A robot's shoulder reducer has an open, grease-filled centre in its output flange. This part closes it and centres the arm that is bolted on top. Heights count from the output face.

- Output flange: 110 mm across, centring bore 70 mm and 3 mm deep, sixteen M5 threads on a 94 mm circle, the first at 11.25° from the arm's long axis.
- Arm: a recess 110 mm across and 1.5 mm deep, its floor 8.5 mm above the output face.
- Fourteen M5 screws, class 12.9 and tightened to about 10 kN, come down through the arm. The two at ±11.25° can't, because cables pass there. They may hold this part alone, with nothing standing above it.
- The joint passes 304 N m of torque and 676 N m of tilt.
- No grease may leak.
- 500 a year.

The part is a clamped spacer, a centring piece and a seal at once, all round one axis. I turn it from 6061-T6.

The disc is 8.5 mm thick and fills the gap between output and arm. Its 109.96 mm rim centres the arm, and a spigot 69.96 mm across and 2 mm long centres the disc in the output. Each has 0.04 mm of play.

Friction carries the torque: 14 x 10 kN x 0.12 x 0.047 m = 790 N m, against 304. Tilt adds about 4 x 676 / (14 x 0.094) = 2.1 kN to a screw, well under its preload.

A face groove 1.5 mm deep, from 73.4 to 78.6 mm across, takes a 2 mm O-ring. It lies between the spigot and the screw holes, so grease never reaches them. The two short screws sit in counterbores 5.5 mm deep, which sink their 5 mm heads and leave 3 mm of metal below.

CAD program (FreeCAD, mm):

```python
"""Shoulder cover."""

import math

import FreeCAD as App
import Part
from FreeCAD import Vector

FIT, LEAD_IN = 0.04, 0.5  # play of a pilot, taken off the spigot, and its chamfer
CLEAR = {3: 3.4, 4: 4.5, 5: 5.5, 6: 6.6, 8: 9}
SINK = {4: 8, 5: 9.5, 6: 11, 8: 14}  # counterbores for cap screws


def polar(radius, angle):
    return radius * math.cos(math.radians(angle)), radius * math.sin(math.radians(angle))


def ring(circle, count, start=0):
    return [polar(circle / 2, start + 360 * k / count) for k in range(count)]


def gated(points, way):
    """An output's screws in the gate, a gap along x by which the cables leave."""
    return [(x, y) for x, y in points if x * way > 0 and abs(y) < GATE / 2]


J1_HUB, J1_BEHIND, J1_LENGTH, J1_PILOT = 110, 21, 65, 70
J1_SCREW, J1_INNER = 5, ring(94, 16, 11.25)
GATE = 42
J1_GATE, HEAD_SINK = gated(J1_INNER, 1), 5.5
CORD, GROOVE_W, GROOVE_DEPTH = 2, 2.6, 1.5  # O-rings and their face grooves
J1_COVER_SEAL = 74
COVER_SPIGOT = 2
J1_SEAT = 174
J1_BACK = J1_SEAT - J1_BEHIND
ARM_UNDER = 225
ARM_SEAT = 1.5


def drill(points, z, d, depth):
    """Plain holes, down from the height z."""
    return [Part.makeCylinder(d / 2, depth, Vector(x, y, z - depth)) for x, y in points]


def disc(d, low, high):
    """A turned disc with both edges chamfered."""
    body = Part.makeCylinder(d / 2, high - low, Vector(0, 0, low))
    return body.makeChamfer(LEAD_IN, [e for e in body.Edges if isinstance(e.Curve, Part.Circle)])


def seal_groove(seal, low):
    outer = Part.makeCylinder((seal + CORD + GROOVE_W) / 2, GROOVE_DEPTH, Vector(0, 0, low))
    inner = Part.makeCylinder((seal + CORD - GROOVE_W) / 2, GROOVE_DEPTH, Vector(0, 0, low))
    return outer.cut(inner)


J1_OUTPUT = J1_BACK + J1_LENGTH
J1_COVER = ARM_UNDER + ARM_SEAT - J1_OUTPUT


def cover(thickness, seal, gate):
    """Shuts the reducer's grease in, and centres the inner arm on its output face, z = 0. The screws in the gate, where the cables pass, hold this cover alone."""
    body = disc(J1_HUB - FIT, 0, thickness)
    body = body.fuse(disc(J1_PILOT - FIT, -COVER_SPIGOT, 1)).removeSplitter()
    body = body.cut(seal_groove(seal, 0))
    body = body.cut(drill(J1_INNER, thickness, CLEAR[J1_SCREW], thickness))
    body = body.cut(drill(gate, thickness, SINK[J1_SCREW], HEAD_SINK))
    return body.removeSplitter()


result = cover(J1_COVER, J1_COVER_SEAL, J1_GATE)
Part.show(result)
```
